This is the foot plate of a small six-strut optical stage. It bolts to a cryostat's cold plate and carries six ball joints. Datum: centre of the underside.

- Cold plate: three M3 screws from below, equally spaced on a 36 mm circle, midway between joint pairs; or toe clamps at the rim
- Joints: three pairs at 120°. Ball centres 7.5 mm up, 26.2 mm out along the pair's midline, 7.6 mm either side. Axes lean 13° inward
- Each joint: flat face 1 mm above the ball centre; a Ø7 pressed seat reaching 3.1 mm below it; two M2 × 6 screws from below, 12.4 mm apart, needing 3 mm grip. From outside, their line is turned −22° (left) and +42° (right)
- Three lead clamps between pairs, 26.1 mm out, M1.6 screws 15 mm apart
- Central beam: 13 mm clear
- Strut pull 13 N; 4 K to 300 K, vacuum, non-magnetic; struts are titanium
- Shield bore 85 mm; 60 a year

Flatness and the six joint positions matter most here; 13 N per strut is a light load. Titanium grade 5 is non-magnetic and shrinks with the struts.

I turn a Ø70 blank and mill it, leaving three raised pads on a 5.3 mm plate. One sloping face serves both joints of a pair, since their axes are parallel. After stress relief the slopes and seat bores are finished on five axes, so the bores come square to their pads, and the underside is lapped.

The Ø7 seat bores are blind and leave about 3.7 mm of metal below. The M2 heads sink into Ø4.2 bores, clear of the cold plate. M3 threads run through the full 5.3 mm.

Between the pads, the rim drops to ledges 2.3 mm high from 28.5 mm outward, where toe clamps can press. The lead clamps sit just inside them. The central hole is 15 mm, 2 mm more than the beam needs.

The model, in CadQuery:

```python
"""Base."""

import math

import cadquery as cq

SECTORS = (0, 120, 240)
FOOT_X, FOOT_R, FOOT_Z = 7.6, 26.2, 7.5  # centre of a lower ball
LEAN = 13
FOOT_TURN = (-22, 42)
BASE_D, BASE_T, APERTURE = 70, 5.3, 15
PAD_W, VALLEY_W = 34, 21
LEDGE_R, LEDGE_Z, LEDGE_CORNER, GUSSET_SLOPE = 28.5, 2.3, 2.2, 24
LEDGES = ((-14.5, -7), (-4, 14.5))  # from, to across each valley, a gusset between them
MOUNT_R = 18  # three M3 (ISO 261) for the cold plate
CLAMP_R = 26.1
CLAMP_PITCH = 15
PLATFORM_T = 8.5
PLATE_Z = 1  # pad's face, above the ball's centre
SEAT_D = 7
SEAT_Z = (-3.1, 0.6)
JOINT_PITCH = 12.4
HEAD_BORE = 4.2
BASE_GRIP = 3
M2_CLEAR = 2.2
PAD = cq.Location((0, -FOOT_R, FOOT_Z), (-LEAN, 0, 0))


def turned(body, angle):
    return body.rotate((0, 0, 0), (0, 0, 1), angle)


# pad between two valleys, its top sloping down towards the centre
apex_y = -VALLEY_W / 2 / math.cos(math.radians(30))
shoulder_y = apex_y - PAD_W / 2 * math.tan(math.radians(30))
above_pad = (
    cq.Workplane(cq.Plane(PAD))
    .workplane(offset=PLATE_Z)
    .rect(2 * BASE_D, 2 * BASE_D)
    .extrude(BASE_D)
)
pad = (
    cq.Workplane("XY")
    .workplane(offset=BASE_T)
    .polyline(
        [
            (0, apex_y),
            (-PAD_W / 2, shoulder_y),
            (-PAD_W / 2, -BASE_D),
            (PAD_W / 2, -BASE_D),
            (PAD_W / 2, shoulder_y),
        ]
    )
    .close()
    .extrude(FOOT_Z)
    .cut(above_pad)
)

base = cq.Workplane("XY").box(2 * BASE_D, 2 * BASE_D, BASE_T, centered=(True, True, False))
for a in SECTORS:
    base = base.union(turned(pad, a))
base = base.intersect(cq.Workplane("XY").circle(BASE_D / 2).extrude(BASE_D, both=True))

# ledges for toe clamps
valley_cuts = [
    cq.Workplane("XY")
    .box(right - left, VALLEY_W, FOOT_Z, centered=False)
    .edges("|Z")
    .fillet(LEDGE_CORNER)
    .translate((left, -LEDGE_R - VALLEY_W, LEDGE_Z))
    for left, right in LEDGES
]
# gusset
valley_cuts.append(
    cq.Workplane("XY")
    .box(LEDGES[1][0] - LEDGES[0][1], VALLEY_W, BASE_T, centered=False)
    .translate((0, -VALLEY_W, 0))
    .rotate((0, 0, 0), (1, 0, 0), GUSSET_SLOPE)
    .translate((LEDGES[0][1], -LEDGE_R, BASE_T))
)
# clamp screws
valley_cuts.append(
    cq.Workplane("XY", origin=(0, -CLAMP_R, 0))
    .rarray(CLAMP_PITCH, 1, 2, 1)
    .circle(1.6 / 2)
    .extrude(BASE_D, both=True)
)

# ball seats and their screws
foot_cuts = []
for side, turn in zip((-1, 1), FOOT_TURN):
    foot = cq.Plane(PAD * cq.Location((side * FOOT_X, 0, 0), (0, 0, turn)))
    foot_cuts.append(
        cq.Workplane(foot).workplane(offset=SEAT_Z[0]).circle(SEAT_D / 2).extrude(SEAT_D)
    )
    foot_cuts.append(
        cq.Workplane(foot)
        .workplane(offset=PLATE_Z - BASE_GRIP)
        .rarray(JOINT_PITCH, 1, 2, 1)
        .circle(HEAD_BORE / 2)
        .extrude(-PLATFORM_T)
    )
    foot_cuts.append(
        cq.Workplane(foot)
        .workplane(offset=PLATE_Z - BASE_GRIP)
        .rarray(JOINT_PITCH, 1, 2, 1)
        .circle(M2_CLEAR / 2)
        .extrude(BASE_D / 2, both=True)
    )

for a in SECTORS:
    for tool in valley_cuts:
        base = base.cut(turned(tool, a + 60))
    for tool in foot_cuts:
        base = base.cut(turned(tool, a))

base = base.cut(cq.Workplane("XY").circle(APERTURE / 2).extrude(BASE_D, both=True))
base = base.cut(
    cq.Workplane("XY")
    .polarArray(MOUNT_R, 90, 360, 3)
    .circle(3 / 2)
    .extrude(BASE_D, both=True)
)

result = base
```
